- Ties the two rear legs of a barrow planter together and sets the angle between them.
- Datum: centre plane of the barrow, at the underside of the deck plank above; x runs rearward.
- The legs' inner faces are 244.5 mm apart at x = 0, and each opens 9° rearward. They offer contact from x = −33 to 32 over the first 64 mm of depth.
- Each leg has three pilot holes at x = −3, at depths of 20, 36 and 52 mm. They run outward and forward at 20° to the cross line, for 4.8 × 38 mm countersunk screws that bite 15 mm.
- A driver can reach only from the rear, below the plank.
- Either foot, 206 mm below the plank, may be pushed 130 N inward or outward.
- Rain and frost; 300 a year.

The ends are bevelled 9° to lie flat on the legs, so an inward push bears on the board. Its rear face is 247 mm long.

An outward push levers the leg about the board's top edge. The lowest screw then takes about 130 × 206 × 52/(20² + 36² + 52²) = 320 N. A 64 mm high board leaves 12 mm below that screw. An inward push levers the leg about the board's bottom edge, 142 mm above the foot. The top screw then takes about 130 × 142 × 44/(44² + 28² + 12²) = 280 N, less than the outward push gives.

The screws are 38 mm long and bite 15, so each head must sit 23 mm from the leg. At 20° that puts it inside a 19 mm board, in a pocket that opens on the rear face, where the driver can reach.

Solid HDPE board suits the wet and needs no coating. It is sawn with both bevels, and a jig holds the drill for the six pockets. The long edges are eased to 3 mm.

CAD program (OpenSCAD, mm):

```openscad
// Stretcher.

$fn = 96;

LEFT = -1;      // as seen from the grips
RIGHT = 1;
SPLAY = 9;      // each rail against the centre plane
TAN = tan(SPLAY);
COS = cos(SPLAY);
EDGE_R = 3;             // eased edges
RAIL = 32;              // square bar
BOARD_T = 19;
RAIL_Y = 62;            // centre plane to a rail's centre line, at the axle
STRETCHER_X = 604;      // axle to its middle; a 1 x 3 board
STRETCHER_H = 64;
POCKETS = [20, 36, 52]; // pocket screws into each leg, below the plank
POCKET_ANGLE = 20;      // in its rear face
POCKET_GRIP = 23;       // from a head to the leg
POCKET_EXIT = -3;       // a screw leaves it so far from the middle of its thickness
STAKE_SCREW = [4.8, 38, 3.5, 5.2];
LEG_SCREW = STAKE_SCREW;    // also in the stretcher's pockets
FLUSH = 0.3;            // a head lies this far below its countersink's rim
THROUGH = 60;           // clears the board both ways from a head's seat

// From the centre plane to a line that runs so far outside a rail's centre line.
function half_width(x, outside) = RAIL_Y + x * TAN + outside / COS;

// From the centre plane to the stretcher's end, so far behind the middle of its thickness.
function end_y(x) = half_width(STRETCHER_X + x, -RAIL / 2 - BOARD_T);

// Cutter for a screw hole: z points out of it, the countersink's rim is at z = 0.
// Below a sunk mouth, the countersink is the floor of a counterbore.
module countersunk(screw) {
    hole_r = screw[3] / 2;
    head_r = screw[0] + FLUSH;
    rotate_extrude()
        polygon([
            [0, -THROUGH],
            [hole_r, -THROUGH],
            [hole_r, hole_r - head_r],      // a 90 degree countersink
            [head_r, 0],
            [head_r, THROUGH],
            [0, THROUGH],
        ]);
}

// In the stretcher: the heads' seats are POCKET_GRIP from where the screws leave its end.
module pocket_holes(hand) {
    for (z = POCKETS)
        translate([POCKET_EXIT, hand * end_y(POCKET_EXIT), -z])
            rotate([0, 90, hand * (POCKET_ANGLE - 90)])
                translate([0, 0, POCKET_GRIP])
                    countersunk(LEG_SCREW);
}

// The board with eased edges, its ends cut to the splay of the legs.
module board() {
    // the end cuts run past both faces of the board
    front = end_y(-BOARD_T);
    rear = end_y(BOARD_T);

    intersection() {
        translate([0, 0, -STRETCHER_H / 2])
            rotate([90, 0, 0])
                linear_extrude(height = 2 * rear + 2, center = true)
                    offset(r = EDGE_R)
                        offset(delta = -EDGE_R)
                            square([BOARD_T, STRETCHER_H], center = true);

        translate([0, 0, -STRETCHER_H - 1])
            linear_extrude(height = STRETCHER_H + 2)
                polygon([
                    [-BOARD_T, -front],
                    [BOARD_T, -rear],
                    [BOARD_T, rear],
                    [-BOARD_T, front],
                ]);
    }
}

module stretcher() {
    difference() {
        board();
        for (hand = [LEFT, RIGHT])
            pocket_holes(hand);
    }
}

stretcher();
```
